A gas spring helps to lift a robot's arm. Its front eye sits in a fork of the arm, and we need the pin that joins them.

Heights along the pin's axis, from the floor of the blind hole in the fork's inner side:
- 0 to 10: bore 36 H7, with an M10 thread, 16 deep, in its floor
- 10 to 41.5: a spacer fixed in the fork, bore 36.3
- 42 to 78: the spring's eye, bushed, bore 36, which needs 0.5 of float at each side
- 101 to 129: the outer cheek, bore 48 H7, with a spot face 60 across at 129

The spring pushes with 9 kN across the pin, and the eye rocks on it through about 107° at every full swing. The pin goes in from the cheek's side, with the spring in place, and must come out again for service. Dusty hall. 120 a year.

The pin enters through the 48 bore, so it is stepped: 35.95 through inner bore, spacer and eye, then 47.95 in the cheek. The step lies at 78.5 and gives the eye its outer 0.5 of float.

As a beam between its two seats the pin sees 9,000 × 55 / 2 = 248 N m at the eye, or about 55 MPa. Wear matters more, so it is 42CrMo4 with the journal induction hardened and ground.

An M10 screw through the pin pulls its end onto the hole's floor. The 57 mm head stays 0.3 clear of the spot face, so the screw never squeezes the fork together. The screw's head sits in a 17.5 counterbore that ends at 86. That is inside the thick part, so the journal loses only an 11 mm hole.

Both fits slide, and with the spring's gas let out and the screw removed the pin is free to come out. But a plain head would give a puller no hold: it is smooth and round, and the 0.3 under it is too little for a lever once dust has packed the fits. So the mouth of the counterbore is tapped M20, 20 deep, for a puller. Its 17.5 is the tapping size for that thread, and the screw's 16 mm head still passes.

The part in build123d (millimetres):

```python
"""Front pin. Its axis is Z; the floor of the blind hole, 0 in the brief, lies at z = 144, and the cheek's side is up."""

import math
from collections import namedtuple
from build123d import *

def mirrored(values):
    return sorted([*values, *(-v for v in values)])


LEAD_IN = 0.5
RAMP, RAMP_ANGLE = 3, 30  # leads an O-ring into its bore
SLIP = 0.05
PITCH = {3: 0.5, 4: 0.7, 5: 0.8, 6: 1, 8: 1.25, 10: 1.5, 12: 1.75, 16: 2}
TAP_DRILL = {3: 2.5, 4: 3.3, 5: 4.2, 6: 5, 8: 6.8, 10: 8.5, 12: 10.2, 16: 14}
CLEAR = {3: 3.4, 4: 4.5, 5: 5.5, 6: 6.6, 8: 9, 10: 11, 12: 13.5, 16: 17.5}
COUNTERBORE = {4: 7.6, 5: 9.5, 6: 11, 8: 14.5, 10: 17.5, 12: 20, 16: 26}
SUNK_HEAD = 2.24  # ISO 10642, times the thread
ARM_NEAR = 275
HUB_FACE = 158
SPRING_PLANE = 204
SPRING_PIN_D = 36
SPRING_EYE_WIDE = 36
SPRING_PIN_HEAD = (57, 5)
SPRING_PIN_DEEP = 14
FORK_BORE = 48
FORK_SPOT = ARM_NEAR - 2
EYE_FLOAT = 0.5
PULLER = (20, 20)  # an M20 thread and its depth, in the mouth of the counterbore


def outline(corners, z=0, inset=0):
    """A closed outline, anticlockwise through corners (x, y, radius), moved inward by inset."""
    points, bends = [Vector(c[0], c[1], z) for c in corners], []
    for k, point in enumerate(points):
        come, go = (point - points[k - 1]).normalized(), (points[(k + 1) % len(points)] - point).normalized()
        turn = math.atan2(come.cross(go).Z, come.dot(go))
        side, left = math.copysign(1, turn), Vector(0, 0, 1).cross(come + go).normalized()
        point += left * (inset / math.cos(turn / 2))
        radius = max(corners[k][2] - side * inset, 1) if corners[k][2] else 0
        reach = radius * math.tan(abs(turn) / 2)
        bends.append((point - come * reach, point + left * (side * radius * (1 / math.cos(turn / 2) - 1)), point + go * reach))
    edges = []
    for (start, middle, end), after in zip(bends, bends[1:] + bends[:1]):
        if (end - start).length > 1e-6:
            edges.append(Edge.make_three_point_arc(start, middle, end))
        if (after[0] - end).length > 1e-6:
            edges.append(Edge.make_line(end, after[0]))
    return Wire(edges)


def turned(profile):
    """A solid of revolution about Z through corners (radius, z) or (radius, z, rounding)."""
    return Solid.revolve(Face(outline([(*p, 0)[:3] for p in profile])).rotate(Axis.X, 90), 360, Axis.Z)


def in_space(axis, point, level):
    u, v = point
    return Vector({"X": (level, u, v), "Y": (u, level, v), "Z": (u, v, level)}[axis])


def tool_way(cut):
    return in_space(cut.axis, (0, 0), math.copysign(1, cut.top - cut.floor))


def pilot_hole(cut):
    """Diameter and full depth of the drill that a hole starts with."""
    depth = abs(cut.top - cut.floor)
    if cut.kind == "tap":
        return TAP_DRILL[cut.d] if cut.pitch == PITCH[cut.d] else cut.d - cut.pitch, depth + 3 * cut.pitch
    if cut.kind == "ream":
        return cut.d - (0.2 if cut.d < 13 else 0.5), depth + 0.5
    return CLEAR[cut.d] if cut.kind == "countersink" else cut.d, depth


def machine(cuts):
    """Takes these features off the part that is being built."""
    for cut in cuts:
        depth = abs(cut.top - cut.floor)
        if cut.kind == "plane":
            a, b = (in_space(cut.axis, (cut.points[0][0] + s * cut.d[0] / 2, cut.points[0][1] + s * cut.d[1] / 2), level) for s, level in ((-1, cut.top), (1, cut.floor)))
            add(Solid.make_box(*(abs(v) for v in b - a), Plane(tuple(map(min, zip(a, b))))), mode=Mode.SUBTRACT)
            continue
        r, (drill, drill_depth) = cut.d / 2, pilot_hole(cut)
        point = [(0, -drill_depth - 0.3 * drill), (drill / 2, -drill_depth)]
        side = {"seat": [(0, -depth), (r, -depth), (r, -LEAD_IN), (r + LEAD_IN, 0)],
                "ring seat": [(0, -depth), (r, -depth), (r, -RAMP), (r + RAMP * math.tan(math.radians(RAMP_ANGLE)), 0)],
                "drill": [*point, (r, 0)],
                "fixture": [*point, (r, 0)],
                "countersink": [*point, (drill / 2, drill / 2 - SUNK_HEAD * r), (SUNK_HEAD * r, 0)],
                "tap": [*point, (drill / 2, -depth), (r, -depth), (r, 0)],
                "ream": [*point, (drill / 2, -depth), (r, -depth), (r, 0)]}.get(cut.kind, [(0, -depth), (r, -depth), (r, 0)])
        tool = turned([(r + depth, -2 * depth), (r + depth, depth), (r - 2 * depth, depth)] if cut.kind == "edge" else [*side, (0, 0)])
        add([Plane(in_space(cut.axis, p, cut.top), z_dir=tool_way(cut)).location * tool for p in cut.points], mode=Mode.SUBTRACT)


Round = namedtuple("Round", "outside inside cuts", defaults=[(), ()])


def broken(corners, hollow=False):
    """A turned contour (radius, z) with its chamfers."""
    points = [Vector(d / 2, z) for d, z, *_ in corners]
    toward = Vector(1 if hollow else -1, 0)
    path, out = [points[0] + toward, *points, points[-1] + toward], []
    for k, corner in enumerate(corners):
        size = corner[2] if len(corner) > 2 else 0
        near = [points[k] + (path[k + s] - points[k]).normalized() * size for s in (0, 2)] if size else [points[k]]
        out += [(p.X, p.Y) for p in near]
    return out


FRONT_EYE = [SPRING_PLANE + s for s in mirrored([SPRING_EYE_WIDE / 2 + EYE_FLOAT])]
FRONT_PIN_END, FRONT_PIN_HEAD, FRONT_PIN_SEAT = HUB_FACE - SPRING_PIN_DEEP, FORK_SPOT + 0.3, 230
FRONT_PIN_TOP = FRONT_PIN_HEAD + SPRING_PIN_HEAD[1]
FRONT_PIN = Round([(SPRING_PIN_D - SLIP, FRONT_PIN_END, 1), (SPRING_PIN_D - SLIP, FRONT_EYE[1]), (FORK_BORE - SLIP, FRONT_EYE[1], 1), (FORK_BORE - SLIP, FRONT_PIN_HEAD),
                   (SPRING_PIN_HEAD[0], FRONT_PIN_HEAD, 0.3), (SPRING_PIN_HEAD[0], FRONT_PIN_TOP, 1)],
                  [(CLEAR[10], FRONT_PIN_END), (CLEAR[10], FRONT_PIN_SEAT), (COUNTERBORE[10], FRONT_PIN_SEAT), (COUNTERBORE[10], FRONT_PIN_TOP - PULLER[1]),
                   (PULLER[0], FRONT_PIN_TOP - PULLER[1]), (PULLER[0], FRONT_PIN_TOP)])
shape = FRONT_PIN

outside = broken(shape.outside)
inside = broken(shape.inside, True) if shape.inside else []
low, high = outside[0][1], outside[-1][1]
with BuildPart() as part:
    with BuildSketch(Plane.XZ):
        Polygon((0, low), *outside, (0, high), align=None)
        if inside:
            Polygon((0, inside[0][1]), *inside, (0, inside[-1][1]), align=None, mode=Mode.SUBTRACT)
    revolve(axis=Axis.Z)
    machine(shape.cuts)

result = part.part
```
